One shaft sets the cutting height of five mower heads. Positions are along it from the mower's middle.

It turns in six plain polymer bushes of 12 bore, centred at ±84, ±250 and ±390; the outermost flanges end at ±392, and nothing should stick out more than 2 mm beyond them. Five lift fingers sit at 0, ±181 and ±362, and an actuator lever at -98.7. All six are 9.5 mm thick, with a bore of 12.03 and a 4 mm cross hole, and must turn with the shaft. They are threaded on from the ends.

Each finger carries up to 18 N on an arm of 100 mm. The actuator can put in 27.5 Nm. Under the heads' weight alone, no two heads may differ by more than 1.5 mm in height through twist. Grass and hose water reach it. Build rate: 150 a year.

The bores fix the diameter at 12 mm, so I check the twist. The farthest finger is 461 mm from the lever. With 1.8 Nm at each finger, a 12 mm steel bar lets that head sag by about 1.0 mm and the nearest by 0.2 mm, a difference of 0.8 mm, about half of what is allowed.

I saw the shaft from 12 mm bright bar of 304 stainless. Its drawn surface runs in the polymer bushes as it is, and it doesn't rust. At 784 mm it ends flush with the outer flanges. Chamfers of 1 mm at both ends help the bushes and fingers on.

Six 4 mm cross holes take spring pins. They are reamed in one jig, all parallel, because one degree of error at a finger would shift its head by 1.7 mm. At full actuator force the lever's pin carries 27.5 / 0.012 = 2,300 N in each shear plane.

The model, in build123d:

```python
"""Lift shaft."""

from build123d import *

T5 = 4.76
T10 = 9.53
RAIL_X = 88
HEAD_PITCH = 181
HEADS = [(k * HEAD_PITCH, "front" if k % 2 else "rear") for k in range(-2, 3)]
SHAFT_D = 12
SHAFT_X = 392
LEAD_IN = 0.5
BUSH_ROOM = 1.2
LEVER_X = -RAIL_X - T5 - BUSH_ROOM - T10 / 2


def make_pivot_rod():
    with BuildPart() as rod:
        Cylinder(SHAFT_D / 2, 2 * SHAFT_X, rotation=(0, 90, 0))
        chamfer(rod.edges().filter_by(GeomType.CIRCLE), 2 * LEAD_IN)
    return rod.part


with BuildPart() as shaft:
    add(make_pivot_rod())
    with Locations([Plane.XZ * Pos(x, 0) for x, _ in HEADS], Plane.XZ * Pos(LEVER_X, 0)):
        Hole(4 / 2)

result = shaft.part
```
